- Links a robot's head shell to its tilt drive, and nods with it 15° each way.
- Datum: the tilt axis, at the neck's middle.
- One side: servo horn, face 37.5 mm out, four M3 threads on a 14 mm circle.
- Other side: a pivot pin with an 8 mm shoulder and a 26 mm flange, fitted from outside with two M3 screws, 9 mm ahead of and behind the axis.
- Head floor: hangs from four M4 screws that come up from below, 20 mm to each side, 76 mm ahead and behind; its seats lie 32 mm above the axis.
- Fixed stop lands, 31 to 34 mm to each side and 58 to 72 mm ahead and behind, meet a flat surface at that same height when the head is pushed to 17°.
- Load: 100 N on the brow, 17 N m about the axis.
- 150 a year.

Horn, pin, head and stops all ask for flat faces, so one folded sheet serves them: 3 mm 5052, bent to a U with its legs down. The legs' inner faces stand 37.5 mm out and end in 32 mm discs about the axis.

The top plate is 69 mm wide and 168 mm long. It is wide enough to lie on the stop lands at 34 mm, and long enough for the head's screws at 76 mm. Clinch nuts sit on its upper face, so the screws from below need no spanner.

The 17 N m reaches the plate as 112 N at each pair of screws, and half the hand's 100 N adds to the front pair: 162 N. Even without the lands' support, the 60 mm to the leg's edge give 9,720 / 104 = 93 MPa, about half of yield.

The pin's hole is 8.2 mm: the play lets the pin line up with its bearing before its two screws, in tapped holes, are tightened.

The part in build123d (millimetres):

```python
"""Head carrier. About the tilt axis."""

import math
from build123d import *

SIDES = (-1, 1)  # the robot's right, then its left
DOWN = (0, 0, -1)
UP = (0, 0, 1)
HANGING = (Align.CENTER, Align.CENTER, Align.MAX)
CLEAR = {2: 2.4, 2.5: 2.9, 3: 3.4, 4: 4.5, 5: 5.5, 6: 6.6, 8: 9}  # ISO 273 clearance holes
CLINCH = {3: (4.2, 6.3, 1.5), 4: (5.4, 7.9, 2), 5: (6.4, 8.7, 2)}  # self-clinching nuts: hole, body, height
CLINCH_HOLE = {d: hole for d, (hole, _, _) in CLINCH.items()}


def grid(xs, ys):
    return [(x, y) for x in xs for y in ys]


def corners(dx, dy, x=0, y=0):
    return grid((x - dx / 2, x + dx / 2), (y - dy / 2, y + dy / 2))


def ring(d, angles, x=0, y=0):
    return [(x + d / 2 * math.cos(math.radians(a)), y + d / 2 * math.sin(math.radians(a))) for a in angles]


DIAGONAL = (45, 135, 225, 315)
AXIS_Y = 45  # waist, neck and shoulders stand behind the wheel axle
TILT_Z = 1390
THICK = 3
HORN_H = 6.5
HORN_HOLES = ring(14, DIAGONAL)
YOKE_X = 31
CARRIER_X, CARRIER_Z, CARRIER_HOLES = YOKE_X + HORN_H, 1422, corners(40, 152, 0, AXIS_Y)
CARRIER_L = 168
PIN_HOLES = grid((0,), (-9, 9))


def aim(at, way):
    """The place of a screw or hole that starts at this point and runs along way."""
    return Location(Plane(at, z_dir=-Vector(way)))


def on_z(points, z):
    return [(x, y, z) for x, y in points]


def drill(d, spots, depth, way=DOWN):
    with Locations(*[aim(p, way) for p in spots]):
        Cylinder(d / 2, depth, align=HANGING, mode=Mode.SUBTRACT)


def folded(t, *middle):
    """The section of a sheet whose middle runs through the points, bent at an inside radius of one thickness."""
    points = [Vector(p) for p in middle]
    normals = [Vector(UP).cross(b - a).normalized() for a, b in zip(points, points[1:])]
    mitres = [normals[0], *((a + b) / (1 + a.dot(b)) for a, b in zip(normals, normals[1:])), normals[-1]]
    left, right = ([p + m * (side * t / 2) for p, m in zip(points, mitres)] for side in (1, -1))
    with BuildSketch() as sketch:
        add(Face(Wire.make_polygon(right + left[::-1])))
        for k in range(1, len(points) - 1):
            inner, outer = (left, right) if normals[k - 1].cross(normals[k]).Z > 0 else (right, left)
            fillet(sketch.vertices().sort_by_distance(inner[k])[0], t)
            fillet(sketch.vertices().sort_by_distance(outer[k])[0], 2 * t)
    return sketch.sketch


leg, top = CARRIER_X + THICK / 2, CARRIER_Z - TILT_Z
with BuildPart() as part:
    extrude(Plane.XZ * folded(THICK, (-leg, 0), (-leg, top + THICK / 2), (leg, top + THICK / 2), (leg, 0)), 16, both=True)
    with BuildSketch(Plane.XY.offset(top)):
        RectangleRounded(2 * (CARRIER_X - THICK), CARRIER_L, 8)
    extrude(amount=THICK)
    with Locations(*[aim((s * CARRIER_X, 0, 0), (s, 0, 0)) for s in SIDES]):
        Cylinder(16, THICK, align=HANGING)
    drill(CLINCH_HOLE[4], on_z([(x, y - AXIS_Y) for x, y in CARRIER_HOLES], top), THICK, UP)
    drill(CLEAR[3], [(CARRIER_X, y, z) for y, z in HORN_HOLES], THICK, (1, 0, 0))
    drill(8.2, [(-CARRIER_X, 0, 0)], THICK, (-1, 0, 0))
    drill(3, [(-CARRIER_X, y, z) for z, y in PIN_HOLES], THICK, (-1, 0, 0))

result = part.part
```
